Core of a vacuum nozzle for a component placement head. Sizes in mm; z = 0 is the face that a plastic flange sits against, +z toward the head.

- Holder, bore 7.15: shank Ø7.0 from a Ø10 step at z = 5.3 to z = 12.3. Ball groove Ø5.5, root from z = 8.6 to 10.1 before rounding. Balls pull the shank in, and must slip out on release.
- Flange: seat Ø7.00, 5.1 deep, ahead of z = 0; inner bead Ø6.8 from z = -3.8 to -2.8. Pull 30 N. Its flats set the nozzle's angle in the changer rack, so it must not turn on this part.
- A hardened tube, Ø2.99, slides between z = -4.8 and 11.2. Its fit, 0.01 play, seals 80 kPa of vacuum; air leaves at the shank's end.
- Spring, Ø4 outside and Ø3.4 inside, presses at z = -5 with 1.5 N.
- Radial screw M2 × 0.25 at z = 2.7: head Ø3.6 × 1, seated 3.8 from the axis, inside Ø10. It passes on 50 N axially.
- Washed weekly. 5,000 a year.

Balls and a sliding tube wear this part, and it is washed often, so it is 420 stainless, turned and then hardened. Shank and bore are turned in one chucking to stay concentric. The thread is tapped before hardening; honing afterwards sizes the bore and clears the cross hole's burr.

- **Bore:** Ø3 straight through, which a hone needs. It is guide, seal and air port in one.
- **Ball groove:** the rear flank slopes at 60° to the axis, so the balls pull the step against the holder yet can climb out. The wall under the groove is 1.25.
- **Shank end:** a 45° cone spreads the balls on entry.
- **Nose:** Ø7.02 × 5, a light press in the flange. A 20° lead-in narrows it to Ø6.44, so it enters the Ø6.8 bead. The catch groove is Ø6.6, 0.1 deeper than the bead's crest. The light press, 0.01 a side, is not enough by itself to hold the flange's angle. So a fine straight knurl, 0.1 deep, runs from z = 0 to -1.5. Its crests stand at Ø7.12 and bite 0.06 into the seat, which keeps the flange from turning. It is cut before hardening.
- **Screw seat:** a Ø4 counterbore with its floor 3.8 from the axis leaves 2.3 of wall for the thread.

The part in build123d (millimetres):

```python
"""Body."""

from math import radians, tan
from build123d import *

SHANK_D = 7
SHANK_L = 7
GROOVE_D = 5.5
BARREL_D = 10
GROOVE_AT = 3.3  # from the shoulder
GROOVE_W = 1.5  # at the root
FLANK_ANGLE = 60  # from the axis; the holder's balls pull on this flank
LEAD_L = 1.2
LEAD_ANGLE = 45
LAND_R = 0.3  # also blends the flank into the root
BARREL_L = 5.3
BARREL_CHAMFER = 0.3
EDGE = 0.15
NOSE_L = 5
NOSE_TIGHT = 0.02  # in the flange
KNURL_L = 1.5  # straight; bites into the seat and keeps the flange's angle
KNURL_DEPTH = 0.1
KNURL_TEETH = 72  # a pitch of 0.31
NOSE_LEAD_L = 0.8
NOSE_LEAD_ANGLE = 20
CATCH_AT = -3.8  # front wall of the groove for the flange's bead
CATCH_W = 1
CATCH_D = 6.6
BORE_D = 3  # honed guide and vacuum port
SEAT_D = 7
SCREW_AT = 2.7  # from the flange
SCREW_D = 2
COUNTERBORE_D = 4
HEAD_SEAT = 3.8  # from the nozzle's axis
NOSE_D = SEAT_D + NOSE_TIGHT
KNURL_D = NOSE_D + KNURL_DEPTH  # the crests stand half the depth above the nose
SHANK_END = BARREL_L + SHANK_L
GROOVE_FRONT = BARREL_L + GROOVE_AT
GROOVE_REAR = GROOVE_FRONT + GROOVE_W
LAND_FRONT = GROOVE_REAR + (SHANK_D - GROOVE_D) / 2 / tan(radians(FLANK_ANGLE))
LAND_REAR = SHANK_END - LEAD_L
SHANK_OUTLINE = [
    (SHANK_D / 2 - LEAD_L * tan(radians(LEAD_ANGLE)), SHANK_END),
    (SHANK_D / 2, LAND_REAR), (SHANK_D / 2, LAND_FRONT),
    (GROOVE_D / 2, GROOVE_REAR), (GROOVE_D / 2, GROOVE_FRONT),
    (SHANK_D / 2 - EDGE, GROOVE_FRONT), (SHANK_D / 2, GROOVE_FRONT - EDGE), (SHANK_D / 2, BARREL_L),
]
BARREL_OUTLINE = [
    (BARREL_D / 2 - BARREL_CHAMFER, BARREL_L), (BARREL_D / 2, BARREL_L - BARREL_CHAMFER), (BARREL_D / 2, 0),
]
NOSE_OUTLINE = [
    (KNURL_D / 2, 0), (KNURL_D / 2, -KNURL_L),
    (NOSE_D / 2, -KNURL_L), (NOSE_D / 2, NOSE_LEAD_L - NOSE_L),
    (NOSE_D / 2 - NOSE_LEAD_L * tan(radians(NOSE_LEAD_ANGLE)), -NOSE_L),
]

with BuildPart() as body:
    with BuildSketch(Plane.XZ) as section:
        Polygon((0, SHANK_END), *SHANK_OUTLINE, *BARREL_OUTLINE, *NOSE_OUTLINE, (0, -NOSE_L), align=None)
        land = section.vertices().filter_by(lambda v: GROOVE_REAR - EDGE < v.Y < SHANK_END - EDGE)
        fillet(land, LAND_R)
        with Locations((CATCH_D / 2, CATCH_AT)):
            Rectangle(NOSE_D, CATCH_W, align=Align.MIN, mode=Mode.SUBTRACT)
    revolve(axis=Axis.Z)
    with Locations((0, 0, SHANK_END)):
        CounterSinkHole(BORE_D / 2, BORE_D / 2 + EDGE, counter_sink_angle=90)
    chamfer(body.faces().sort_by(Axis.Z)[0].inner_wires()[0].edges(), EDGE)
    screw_seat = Plane((HEAD_SEAT, 0, SCREW_AT), z_dir=(1, 0, 0))
    with BuildSketch(screw_seat):
        Circle(COUNTERBORE_D / 2)
    extrude(amount=BARREL_D / 2, mode=Mode.SUBTRACT)
    with Locations(screw_seat):
        Hole(SCREW_D / 2, HEAD_SEAT)
    with BuildSketch():
        with PolarLocations(KNURL_D / 2, KNURL_TEETH):
            RegularPolygon(KNURL_DEPTH, 4)  # its inner corner cuts a 90 degree groove
    extrude(amount=-KNURL_L, mode=Mode.SUBTRACT)

result = body.part
```
